We need a drive wheel for a light indoor robot. It carries a bought solid tyre, 70 mm outside, 62 mm bore and 20 mm wide. Take the tyre's mid-plane as datum, with outward positive.

A 6 mm axle with two flats 4.5 mm apart drives it. The hub must bear on a bearing's inner ring, 10.2 mm across, whose face lies at +3. The ring sits in a fixed boss of 24 mm diameter that ends at the same plane. The boss grows from an arm whose face is at −13.2, with four screw heads on it that reach −10.2 within a radius of 18.3 mm. The axle's flats end at +9.7 and its M4 thread begins at +11.

Peak torque is 1.0 N m. The tyre may take 206 N when the robot is set down. Sixty a year.

The boss reaches past the tyre's middle, so the wheel has to be a dish. I turn it from 6061-T6. The rim is 62 mm outside and 56 mm inside, which clears boss and screw heads, and a 65 mm lip stops the tyre on the inner side.

The 6 mm disc lies from +4 to +10, clear of the fixed boss by 1 mm. Only a nose of 9.5 mm diameter reaches in to +3, so it touches the inner ring and nothing that stands still. The outer face at +10 passes the end of the flats, so the nut clamps the hub.

The slot is 6.06 × 4.55 mm, milled as a pilot and then broached for square corners. At 1.0 N m the flats press on it with some 60 MPa at the edge, well below the alloy's yield. Six 12 mm holes take 11 g out of the disc.

The model, in build123d:

```python
"""Wheel. Dished, so that the tread lies over the bearings; its nose bears on an inner ring, and its slot on the axle's flats."""

import math
from build123d import *

def polar(r, angle):
    return r * math.cos(math.radians(angle)), r * math.sin(math.radians(angle))


WHEEL_W = 20
TRACK = 280
RIM_D = 62
MOTOR_X = 107
MOTOR_SHAFT = 6
ARM_H = 36
AXLE_FLATS = 4.5
WHEEL_OUTSIDE = [(RIM_D / 2 + 1.5, -WHEEL_W / 2 - 1.5), (RIM_D / 2 + 1.5, -WHEEL_W / 2), (RIM_D / 2, -WHEEL_W / 2), (RIM_D / 2, WHEEL_W / 2 - 1), (RIM_D / 2 - 1, WHEEL_W / 2)]
NOSE_R, NOSE_Z, DISH_R = 4.75, MOTOR_X + ARM_H - TRACK / 2, RIM_D / 2 - 3
WHEEL_SLOT_SIZE, WHEEL_HOLE, WHEEL_HOLES = (MOTOR_SHAFT + 0.06, AXLE_FLATS + 0.05), 12, [polar(18, 60 * k) for k in range(6)]


def outline(points):
    """A closed outline; a third number rounds that corner."""
    with BuildSketch() as sketch:
        with BuildLine():
            Polyline([p[:2] for p in points], close=True)
        make_face()
        for p in points:
            if len(p) > 2:
                fillet(sketch.vertices().sort_by_distance(p[:2])[0], p[2])
    return sketch.sketch if sketch.face().normal_at().Z > 0 else Sketch([-sketch.face()])


def section(outside, inside=None):
    """Half the section of a turned piece, from its (r, z) lines."""
    inside = inside or [(0, outside[0][1]), (0, outside[-1][1])]
    return Plane.XZ * outline(outside + inside[::-1])


with BuildPart() as wheel:
    revolve(section(WHEEL_OUTSIDE, [(DISH_R, WHEEL_OUTSIDE[0][1]), (DISH_R, NOSE_Z + 1), (NOSE_R, NOSE_Z + 1), (NOSE_R, NOSE_Z), (0, NOSE_Z), (0, WHEEL_W / 2)]), Axis.Z)
    with BuildSketch():
        Rectangle(*WHEEL_SLOT_SIZE)
        with Locations(WHEEL_HOLES):
            Circle(WHEEL_HOLE / 2)
    extrude(amount=WHEEL_W, mode=Mode.SUBTRACT)

result = wheel.part
```
